Carbon pellets of 1.3 mm fill the adsorption tower and grind to dust if they move. Your part spreads the force of three springs over the top of the bed and sinks with it as it settles.

It slides in a neck of 196 mm bore. Zero is the top of a ledge at the foot of that bore, 190 mm inside. The part's underside starts at 90 mm, on 11 mm of mesh and mat, and can sink 79 mm.

The springs, 60 mm outside, press from above, 593 N each, 62 mm off the axis at 30°, 150° and 270°. A tubular guide, fixed to your part, stands inside each, and its jig must find its centre there.

All product gas passes upward through the part to a pipe of 18 mm bore. The neck is opened for refilling. Make 300 a year, two per machine.

A plain disc of 195 mm follows the bed down the 196 mm bore. Pushed fully to one side it leaves a gap of 1 mm, still too small for a 1.3 mm pellet.

The springs' 1,780 N spread to 0.06 MPa on the bed. Between two springs, 107 mm apart, a strip 5 mm thick bends with 6 x (0.06 x 107² / 8) / 5² = 21 MPa. The holes may double that, which 304 carries easily.

Twenty-two gas holes of 10 mm lie clear of the springs. Together they open 1,730 mm², almost seven times the pipe's bore, so the plate hardly throttles the flow. Three more mark the springs' centres, and the jig for their guides locates in them.

Stainless steel needs no coating that the sliding edge could scrape off into the pellets, and it doesn't rust while the neck stands open. Outline and all 25 holes are laser-cut together.

The part in build123d (millimetres):

```python
"""Press plate. Here z = 0 is its underside, which starts 90 mm above the top of the neck's ledge."""

import math
from build123d import *

NECK_D = 216
NECK_T = 10
PRESS_PLAY = 1
PRESS_T = 5
HOLD_R = 62
GRID_HOLE = 10
PRESS_HOLES = [(20, 90), (40, 90), (60, 75), (60, 105), (80, 68), (80, 90), (80, 112)]  # radius and angle, in each third of the plate
NECK_BORE = NECK_D - 2 * NECK_T
CUT = Mode.SUBTRACT
CENTRE = [(0, 0)]


def polar(r, angle, about=(0, 0)):
    return about[0] + r * math.cos(math.radians(angle)), about[1] + r * math.sin(math.radians(angle))


def ring(r, count, start=0, about=(0, 0)):
    return [polar(r, start + 360 * k / count, about) for k in range(count)]


def rod(d, start, end, plane=Plane.XY, at=CENTRE, mode=Mode.ADD):
    with BuildSketch(plane.offset(start)) as sketch:
        with Locations(*at):
            Circle(d / 2)
    extrude(sketch.sketch, end - start, dir=plane.z_dir, mode=mode)


def hole(d, start, end, plane=Plane.XY, at=CENTRE):
    rod(d, start, end, plane, at, CUT)


SPRING_SEATS = ring(HOLD_R, 3, 30)

with BuildPart() as part:
    rod(NECK_BORE - PRESS_PLAY, 0, PRESS_T)
    hole(GRID_HOLE, 0, PRESS_T, at=[*CENTRE, *(p for r, angle in PRESS_HOLES for p in ring(r, 3, angle)), *SPRING_SEATS])

result = part.part
```
